Needed: the sealing skirt of a suction cup for lightly oiled sheet, 1,600 a year. At -60 kPa one cup must hold 1.48 kN.

The skirt sits on a rigid dish. From the dish's flat top, 74 mm across, its cone falls 13 mm to a 148 mm diameter, and a nearly upright rim runs on to 149 mm at 22 mm down. A mat under the dish meets the sheet at 26 mm down; six slots in it let air out to the rim. Four 12 mm posts stand 5 mm high on the dish's top, on a 25 mm radius, and carry a flat steel flange of 68 mm. The rubber must seal between dish and flange, round the posts, and pass air through holes of up to 7 mm on a 23 mm radius, midway between the posts. It has to stay on the dish by itself.

Oil decides for nitrile, at 55 Shore A, compression-moulded in a two-part tool that parts at the lip.

The hold asks for 1,480 / 0.06 = 24,700 mm², a 177 mm seal. The lip is 200 mm across, and twelve grooves, 3 mm wide, lead the vacuum out to a 180 mm diameter, which gives 1,527 N. The free lip stands 10 mm below the mat, so it touches first and flattens. The skirt thins from about 7 mm at its root to 3.5 mm near the lip, which lets the edge follow the sheet.

The pocket is moulded about 2 % smaller than the dish's rim and grips it by stretch. The crown is 6 mm thick in a 5 mm gap, so the flange squeezes it by 1 mm and seals. Post holes of 11.4 mm close round the 12 mm posts. Four 8 mm air holes let the cup be fitted in any of its four positions.

The part in CadQuery (millimetres):

```python
"""Cup rubber. Z runs up from the free lip; the dish's flat top lies at z = 36."""

from math import cos, radians, sin
import cadquery as cq

CUP_SCREW_R = 25
AIR_R = 23
AIR_D = 7
CUP_D = 200
CUP_H = 42
CUP_WALL = 6
LIP_T = 2.5
LIP_W = 3
CUP_STEP, CUP_SHOULDER, CUP_CROWN = (83, 16), (80, 28), 38  # (radius, height)
CUP_HEEL, CUP_STRETCH = (77, 11), 1.6  # the skirt is moulded 2 % under the plate, and is stretched over its rim
MAT_SLOT_FROM = 58
CUP_SEALED, GROOVE_W, GROOVE_DEPTH, GROOVE_COUNT = 180, 3, 1.5, 12
PLATE_FOOT = (74.5, 14)
PLATE_RIM = (74, 23)
PLATE_CROWN = 37
PLATE_PAD = CUP_H - CUP_WALL
POST_D = 12


def half_section(points):
    """(radius, height) corners of a piece that is round about Z."""
    return cq.Workplane("XZ").polyline(points).close()


CUP_SCREWS = [(CUP_SCREW_R * cos(radians(a)), CUP_SCREW_R * sin(radians(a))) for a in range(45, 360, 90)]
AIR_HOLES = [(AIR_R * cos(radians(a)), AIR_R * sin(radians(a))) for a in range(0, 360, 90)]  # one meets the air hole in the flange, however rubber and dish are turned


def cup_skin():
    """The cup's outside, solid."""
    skin = half_section(
        [(0, 0), (CUP_D / 2, 0), (CUP_D / 2 - 0.2, LIP_T), CUP_STEP, CUP_SHOULDER, (CUP_CROWN, CUP_H), (0, CUP_H)]
    ).revolve(360, (0, 0, 0), (0, 1, 0))
    for corner, r in ((CUP_SHOULDER, 4), (CUP_STEP, 2)):
        skin = (
            skin.edges()
            .filter(lambda e: e.geomType() == "CIRCLE" and abs(e.radius() - corner[0]) < 0.01)
            .fillet(r)
        )
    return skin


lip_r = CUP_D / 2 - LIP_W
heel_r, heel_z = CUP_HEEL
skirt = [(PLATE_FOOT[0] - CUP_STRETCH, heel_z), (PLATE_RIM[0] - CUP_STRETCH, PLATE_RIM[1] + 0.5)]
inside = half_section(
    [(0, 0), (lip_r, 0), CUP_HEEL, *skirt, (PLATE_CROWN, PLATE_PAD), (0, PLATE_PAD)]
).revolve(360, (0, 0, 0), (0, 1, 0))
cup = cup_skin().cut(inside)

run_out, floor = heel_z * (lip_r - CUP_SEALED / 2) / (lip_r - heel_r), heel_z + GROOVE_DEPTH
groove = half_section(
    [
        (MAT_SLOT_FROM, 0),
        (CUP_SEALED / 2, 0),
        (CUP_SEALED / 2, run_out + GROOVE_DEPTH),
        (heel_r, floor),
        (MAT_SLOT_FROM, floor),
    ]
).extrude(GROOVE_W / 2, both=True)
for k in range(GROOVE_COUNT):
    cup = cup.cut(groove.rotate((0, 0, 0), (0, 0, 1), 360 * k / GROOVE_COUNT))

holes = (
    cq.Workplane("XY", origin=(0, 0, PLATE_PAD))
    .pushPoints(CUP_SCREWS)
    .circle(POST_D / 2 - 0.3)  # seals round the posts
    .pushPoints(AIR_HOLES)
    .circle(AIR_D / 2 + 0.5)
    .extrude(CUP_WALL)
)

result = cup.cut(holes)
```
